Connect a stranded 2.5 mm² lead to the end of a resistance coil. Take the axis of the lead's outlet as datum, with heights along it. The coil offers a flat ear, parallel to the axis and 1.4 mm to one side, between 17 and 24.7 mm out and from height 0 to 8 mm. A 1.5 mm mica board rests on the ear, slotted to about 25 mm out, and must be kept there. Cement fills the space from 22 to 40 mm, where the end plate begins. The joint carries 5 A rms at up to 385 °C and must pass a 40 N pull into the cement, not the weld. Output is 40,000 a year.

At 385 °C soft solder melts, so the lead is crimped and silver-brazed, and the tag is 304 strip, 0.61 mm thick, from a progressive die. It is a flag shape. A 7 mm wide tongue, 17.5 to 24.5 mm from the lead's axis, passes the mica and lies on the ear for its full 8 mm.

At 9.5 mm up, a 4 mm shoulder reaches past the slot's end and keeps the board down. From 25 to 32 mm a leg crosses to the lead. It is wholly in cement, with 8 mm between it and the plate, so a 40 N pull presses the leg's edge on the cement at an average of 40/(24 × 0.61) = 2.7 MPa before it can load the weld.

The barrel is curled through 300° to a 2.3 mm bore for the conductor. The open seam lets the braze in. Apart from the tongue's square-cut foot and the barrel, corners are rounded to 0.5 mm.

The model, in build123d:

```python
"""Lead tag: y runs out from the lead's axis and z is the height; x = 0 is the middle of the strip, so the outlet's axis stands at x = 1.7."""

from build123d import *

STRIP_T = 0.61
STRIP_R = 0.5
BAND_W = 8
SPACER_T = 1.5
TONGUE_W, TONGUE_L = 7, BAND_W + SPACER_T  # the tongue reaches through the mica's slot to the foot of the ear
TAG_FROM, TAG_REACH, TAG_LEG, SHOULDER = 17.5, 32, 7, 4  # from the lead's axis to the tongue; length; the leg with the barrel; the shoulder
TAG_TO = TAG_FROM + TONGUE_W
BARREL_R, BARREL_CURL = 1.15, 300  # takes a 2.5 mm2 conductor; it lies wholly in the cement
BARREL_OFF = BARREL_R + STRIP_T / 2

leg = TAG_REACH - TAG_LEG
with BuildPart() as tag:
    with BuildSketch(Plane.YZ) as flat:
        Polygon((TAG_FROM, 0), (TAG_TO, 0), (TAG_TO, TAG_REACH), (0, TAG_REACH), (0, leg), (TAG_FROM, leg), align=None)
        with Locations((TAG_TO, TONGUE_L)):
            Rectangle(SHOULDER, SHOULDER, align=Align.MIN)
        fillet([corner for corner in flat.vertices() if min(corner.X, corner.Y) > STRIP_R], STRIP_R)
    extrude(amount=STRIP_T / 2, both=True)
    with BuildSketch(Plane.XZ), Locations((0, leg)):
        Rectangle(STRIP_T, TAG_LEG, align=(Align.CENTER, Align.MIN))
    revolve(axis=Axis((BARREL_OFF, 0, 0), (0, 0, 1)), revolution_arc=BARREL_CURL)

result = tag.part
```
